The hydraulic unit of a band saw sits on a shelf that sticks out from the left wall of the base. Design the support under that shelf. Two are used on each saw, 350 mm apart. Motor and valves stand toward the rear, so the rear one takes about two thirds of the load.

Measure from the corner where the wall's outer face meets the shelf's underside. The shelf is 5 mm plate, 512 mm wide, and reaches 336 mm out. The wall is 5 mm plate too and goes down 151 mm from the corner. Bolt heads under the shelf leave at least 15 mm free on both sides of each support.

Shelf, motor, pump, valves and cover weigh about 40 kg by estimate, centred some 165 mm from the wall. The motor runs at 1700 rpm, so the shelf mustn't be springy. We need 800 a year.

Stiffness matters here more than strength. On its own, the 5 mm shelf would sag by over 1 mm at its outer edge under 40 kg, and it would shake with the motor.

A triangular web under the shelf cures that with little steel. It is laser-cut from 5 mm S235, the thickness of both plates it joins, then welded in and painted with the base.

- **300 mm along the shelf:** it reaches well past the load's centre at 165 mm and stops 36 mm short of the shelf's edge.
- **146 mm down the wall:** this uses nearly all the height there is, and leaves 5 mm at the wall's lower edge for the end of the weld. The rear web carries 27 x 9.81 x 0.165 = 44 N m. At the wall its section modulus is 5 x 146² / 6 = 17,800 mm³, which gives 2.5 MPa.
- **6 mm nose:** a sharp point would melt away in the weld.

The part in build123d (millimetres):

```python
"""Shelf gusset."""

from build123d import *

RIGHT = (1, 0, 0)
BACK = (0, 1, 0)
UP = (0, 0, 1)
WALL = 5


def outlined(plane, outline):
    """A sketch of corners (u, v) or (u, v, radius)."""
    with BuildSketch(plane) as sketch:
        Polygon(*[corner[:2] for corner in outline], align=None)
        for u, v, radius in [corner for corner in outline if len(corner) == 3]:
            fillet(sketch.vertices().sort_by_distance((u, v, 0))[0], radius)
    return sketch.sketch


def across(axis, level):
    return {"x": (Plane.YZ.offset(level), RIGHT), "y": (Plane.XZ.offset(-level), BACK), "z": (Plane.XY.offset(level), UP)}[axis]


def slab(axis, outline, span, mode=Mode.ADD):
    """An outline, seen along the axis and extruded over the span."""
    plane, way = across(axis, span[0])
    extrude(outlined(plane, outline), span[1] - span[0], dir=way, mode=mode)


with BuildPart() as piece:
    slab("y", [(0, 0), (-300, 0), (-300, -6), (0, -146)], (0, WALL))

result = piece.part
```
